- Right side beam of a generator skid, and side wall of its spill bund. Coordinates in mm: x from centreline, y from front, z from ground.
- Tray and cross members meet its inner face, x 655, z 70 to 230.
- Room: y 330 to 3,550, x to 750.
- Canopy walls stand on top, x 700 to 750. M10 at x 722, y 570, 700, 1,020, 1,415, 1,745, 1,835, 2,165, 2,560, 2,900, 3,210, 3,400.
- Bearers on top: M12 at x 684, 75 either side of y 430, 855, 2,100, 2,700. Bonding lug: M10 at x 684, y 2,880.
- Feet below: M12 at x 712, 77 either side of y 640, 2,745. Over the middle of each foot a 5 mm gusset is welded into the channel, to web and flanges.
- Lifting portal, inside: M12 at y 1,755 and 2,080, z 130 and 165. Earth stud M12: y 2,980, z 115.
- The 5 t set hangs from two rails, 24.5 kN each.
- Outdoors; 150 yearly.

The rail has to be a beam and a tank wall at once. I fold it from 5 mm S235 as a channel, 160 mm high and 3,165 mm long, with its 95 mm flanges pointing outward. The bund then gets a smooth wall. The bolts of walls, bearers and feet pass through the flanges, outside the bund. Only five holes pierce the web, for portal and earth stud, and those are set with sealant.

Lifting is the worst case for the beam. With the load spread evenly over the two overhangs alone, half of 24.5 kN hangs on each 1,420 mm: 12,250 × 710 = 8.7 kN m. The flanges alone, less a 13.5 mm hole, bear 8,700,000 / (155 × 81.5 × 5) = 138 MPa, against 235 MPa yield.

On the ground the rear foot bears the most, as the centre of gravity lies near y 1,910: 24,500 × (1,910 - 640) / 2,105 = 14,800 N. It pushes up 54.5 mm out from the middle of the web. Even over 300 mm of its length the lower flange alone would see 14,800 × 54.5 / (300 × 5² / 6) = 645 MPa, and yield. Over the front foot, with the other 9,700 N, it would see 423 MPa, and yield too. So the gussets over the feet must be welded in before the set stands on them; they lead the load into the web.

The top flange ends in a 45 mm lip, turned down. It stiffens the edge on which the canopy walls stand. The lower flange tapers to 30 mm over the last 450 mm.

Laser and long brake need no special tool for 150 a year.

The model, in CadQuery:

```python
"""Rail right."""

import cadquery as cq

WIDTH = 1500
HALF = WIDTH / 2
DECK = 230
BOLT_IN = 28  # from the outer face to the bolts in the flanges
BOLT_X = HALF - BOLT_IN
POST_Y = 1790
POST_W = 250
BAY_W = 895
POST_Y0, POST_Y1 = POST_Y - POST_W / 2, POST_Y + POST_W / 2
FRONT_SEAM = POST_Y0 - BAY_W
FRONT_FEET_Y, REAR_FEET_Y, INTAKE_FEET_Y = (570, 700), (2900, 3210), (3400,)
BAY_BOLTS = (250, BAY_W - 250)
POST_BOLTS = (80, POST_W - 80)
SKID_Y0, SKID_Y1, SKID_H = 335, 3500, 160
SKID_Z = DECK - SKID_H
RAIL_T, RAIL_R, RAIL_W, RAIL_LIP, RAIL_TAPER = 5, 6, 95, 45, 450
WEB_X = HALF - RAIL_W
FEET_X = 712
FEET_Y = (640, 2745)
FOOT_BOLTS = (-77, 77)
EARTH_Y, EARTH_Z, BOND_Y = 2980, 115, 2880  # the site's earth stud; the set's own bonds
BEARER_BOLT_X, BEARER_BOLTS_Y = 684, (-75, 75)
COOLER_BEARER_Y = 430
MOUNTS_Y = (855, 2100, 2700)
UPRIGHT_BOLTS = [(y, z) for y in (-35, 290) for z in (130, 165)]  # astride the centre of gravity, 120 behind the lugs

WALL_FEET_Y = [*FRONT_FEET_Y, *(FRONT_SEAM + u for u in BAY_BOLTS), *(POST_Y0 + u for u in POST_BOLTS), *(POST_Y1 + u for u in BAY_BOLTS), *REAR_FEET_Y, *INTAKE_FEET_Y]
BEARERS_Y = (COOLER_BEARER_Y, *MOUNTS_Y)


def skid_rail():
    """Lipped channel, open outward.

    x runs along the set from its front (the brief's y), y up from the rail's underside (the brief's z 70),
    z outward from its inner face (the brief's x 655).
    """
    t, r = RAIL_T, RAIL_R
    outer = r + t
    rail = (
        cq.Workplane("YZ", origin=(SKID_Y0, 0, 0))
        .moveTo(0, RAIL_W)
        .lineTo(0, outer)
        .tangentArcPoint((outer, -outer))
        .lineTo(SKID_H - outer, 0)
        .tangentArcPoint((outer, outer))
        .lineTo(SKID_H, RAIL_W - outer)
        .tangentArcPoint((-outer, outer))
        .lineTo(SKID_H - RAIL_LIP, RAIL_W)
        .lineTo(SKID_H - RAIL_LIP, RAIL_W - t)
        .lineTo(SKID_H - outer, RAIL_W - t)
        .tangentArcPoint((r, -r))
        .lineTo(SKID_H - t, outer)
        .tangentArcPoint((-r, -r))
        .lineTo(outer, t)
        .tangentArcPoint((-r, r))
        .lineTo(t, RAIL_W)
        .close()
        .extrude(SKID_Y1 - SKID_Y0)
    )

    lower = cq.Workplane("XZ")
    upper = cq.Workplane("XZ", origin=(0, SKID_H - t, 0))
    web = cq.Workplane("XY", origin=(0, 0, t))

    rail = (
        rail.copyWorkplane(lower)
        .polyline([(SKID_Y1 - RAIL_TAPER, RAIL_W), (SKID_Y1, 30), (SKID_Y1, RAIL_W)])
        .close()
        .cutBlind(-t)
    )
    rail = (
        rail.copyWorkplane(upper)
        .pushPoints([(y, BOLT_X - WEB_X) for y in WALL_FEET_Y] + [(BOND_Y, BEARER_BOLT_X - WEB_X)])
        .hole(11, t)
    )
    rail = (
        rail.copyWorkplane(upper)
        .pushPoints([(y + dy, BEARER_BOLT_X - WEB_X) for y in BEARERS_Y for dy in BEARER_BOLTS_Y])
        .hole(13.5, t)
    )
    rail = (
        rail.copyWorkplane(lower)
        .pushPoints([(y + dy, FEET_X - WEB_X) for y in FEET_Y for dy in FOOT_BOLTS])
        .hole(13.5, t)
    )
    return (
        rail.copyWorkplane(web)
        .pushPoints([(POST_Y + y, z - SKID_Z) for y, z in UPRIGHT_BOLTS])  # these bolts are set with sealant
        .hole(13.5, t)
    )


result = (
    skid_rail()
    .copyWorkplane(cq.Workplane("XY", origin=(0, 0, RAIL_T)))
    .pushPoints([(EARTH_Y, EARTH_Z - SKID_Z)])  # the earth stud is set with sealant too
    .hole(13.5, RAIL_T)
)
```
